We need a small spacer that keeps a toy car's axle from wandering sideways, 200,000 a year.

It sits on a 2 mm steel rod with 0.3 mm chamfered ends and turns with it. Measure along the rod from the outer face of the steel bracket that carries it. With the axle centred, the wheel's hub, about 5 mm across, ends at 4.4 mm. Your piece lies against that hub and must leave 0.4 mm free at the bracket. The bracket's hole is 2.2 mm. Contact with the bracket is light, but at up to 640 rpm, and the car has only a few millinewtons of thrust to spare in half sun.

A child starts the piece on the rod by hand, either way round, and the wheel then drives it home. Keep its share of the push near 20 N. It must still grip after a day at 50 °C in the sun.

Friction matters most here, so the collar is HDPE, which slides well on steel. It is injection moulded, 5.5 mm across and 4 mm long: the 4.4 mm space less the 0.4 mm gap.

A plain tight bore would make the push depend on a few hundredths of a millimetre. Instead the bore is 2.05 mm and guides the rod, while three narrow ribs at 1.92 mm are crushed by it and do the gripping. They are 2.5 mm long, which I estimate at 20 N; the push and the grip after heat are to be tested.

Ramps of 0.4 mm at both ends of the ribs and 0.3 mm lead-ins at both mouths let it go on either way round. The outside tapers by 1° from mid length to each end, so the mould parts there. The wall is about 1.7 mm.

The part in build123d (millimetres):

```python
"""Collar. The rod's axis is z; z = 0 is the end toward the bracket, 0.4 mm out from the bracket's outer face when the axle is centred."""

from math import radians, tan
from build123d import *

DRAFT = 1  # degrees, on moulded walls
LEAD_IN = 0.3  # chamfer on bores and shaft ends
PUSH_BORE_D = 2.05  # guides 2 mm model shafting in wheels, collars and propeller
CRUSH_RIBS, CRUSH_RIB_ARC, CRUSH_GRIP_D = 3, 15, 1.92  # ribs in the bore, so many degrees wide, which the shaft flattens: they alone grip
CRUSH_L, CRUSH_RAMP = 2.5, 0.4  # a wheel or the propeller goes on with about 30 N, a collar with 20 N
CORE_HOLE_D = 1.3  # cores the hubs out beyond the shaft's end
COLLAR_D, COLLAR_L = 5.5, 4
SLOPE = tan(radians(DRAFT))
UP = (Align.CENTER, Align.CENTER, Align.MIN)
DOWN = (Align.CENTER, Align.CENTER, Align.MAX)


def push_bore(mouth, length, cored=0, seat=0):
    """The room of a push-fit bore with crush ribs. A blind one ends in a flat or coned shoulder for the shaft and a cored hole; a through one has two lead-ins."""
    r, grip, end = PUSH_BORE_D / 2, CRUSH_GRIP_D / 2, mouth + length
    start = end - CRUSH_L if cored else mouth + (length - CRUSH_L) / 2
    with BuildSketch(Plane.XZ) as rib:
        Polygon((r, start - CRUSH_RAMP), (r, end if cored else start + CRUSH_L + CRUSH_RAMP), (grip, start + CRUSH_L), (grip, start), align=None)
    with BuildPart() as bore:
        with Locations((0, 0, mouth)):
            Cylinder(r, length, align=UP)
        if seat:
            chamfer(bore.edges().group_by(Axis.Z)[-1], seat)
        for n in range(CRUSH_RIBS):
            revolve(Rot(0, 0, 360 / CRUSH_RIBS * (n + 0.25)) * rib.sketch, Axis.Z, CRUSH_RIB_ARC, mode=Mode.SUBTRACT)
        with Locations((0, 0, mouth)):
            Cone(r + LEAD_IN, r - LEAD_IN, 2 * LEAD_IN, align=UP)
        with Locations((0, 0, end)):
            if cored:
                Cone(CORE_HOLE_D / 2, CORE_HOLE_D / 2 - cored * SLOPE, cored, align=UP)
            else:
                Cone(r - LEAD_IN, r + LEAD_IN, 2 * LEAD_IN, align=DOWN)
    return bore.part


end_r = COLLAR_D / 2 - COLLAR_L / 2 * SLOPE
with BuildPart() as collar:
    with BuildSketch(Plane.XZ) as section:
        Polygon((0, 0), (end_r, 0), (COLLAR_D / 2, COLLAR_L / 2), (end_r, COLLAR_L), (0, COLLAR_L), align=None)
        chamfer(section.vertices().group_by(Axis.X)[1], LEAD_IN)
    revolve(axis=Axis.Z)
    add(push_bore(0, COLLAR_L), mode=Mode.SUBTRACT)

result = collar.part
```
